A strip curtain can be hung in the inlet of a shredder's hood, clamped under a ceiling of 3 mm sheet by a bar 4 thick, 1,340 long and 150 wide. Six M10 × 20 screws with 2.5 mm washers come up from below, at 0 and 340 to each side of the middle, in two rows 110 apart. The sheet is too thin to hold a thread, and nobody can reach a nut once the roof is on. This piece lies on top of the ceiling and takes the screws. Lumps that drag on the curtain pull with about 1 kN. The hood's yearly number is 40, with one piece in each.

The threads must be fixed in place before the roof closes the space, so I weld a tapped plate to the top of the ceiling. It is 10 mm S235, cut by laser. With no curtain in the joint, 20 − 2.5 − 4 − 3 leaves 10.5 of screw, which fills the whole thread. A curtain takes up its own thickness of that, and 1 kN over six M10 screws is still little.

The plate has the clamping bar's outline, 1,340 by 150, so the thin ceiling is gripped between two equal faces and isn't pulled into waves. Its corners are rounded by 5. The six holes are tapped right through, so a longer screw can be used for a thick curtain.

The model, in FreeCAD:

```python
"""Curtain backing."""

import FreeCAD as App
import Part
from FreeCAD import Vector

HALF = 675  # half the chamber's width
RAIL_W, RAIL_BACKING_T = 150, 10
RAIL_SCREWS = [(x, dy) for x in (-340, 0, 340) for dy in (-55, 55)]

d = 10
thickness = RAIL_BACKING_T

plate = Part.makeBox(2 * (HALF - 5), RAIL_W, thickness, Vector(5 - HALF, -RAIL_W / 2, 0))
corners = [e for e in plate.Edges if abs(e.CenterOfMass.z - thickness / 2) < 0.01]
plate = plate.makeFillet(5, corners)

holes = [Part.makeCylinder(d / 2, thickness + 2, Vector(x, y, -1)) for x, y in RAIL_SCREWS]

result = plate.cut(holes)
Part.show(result)
```
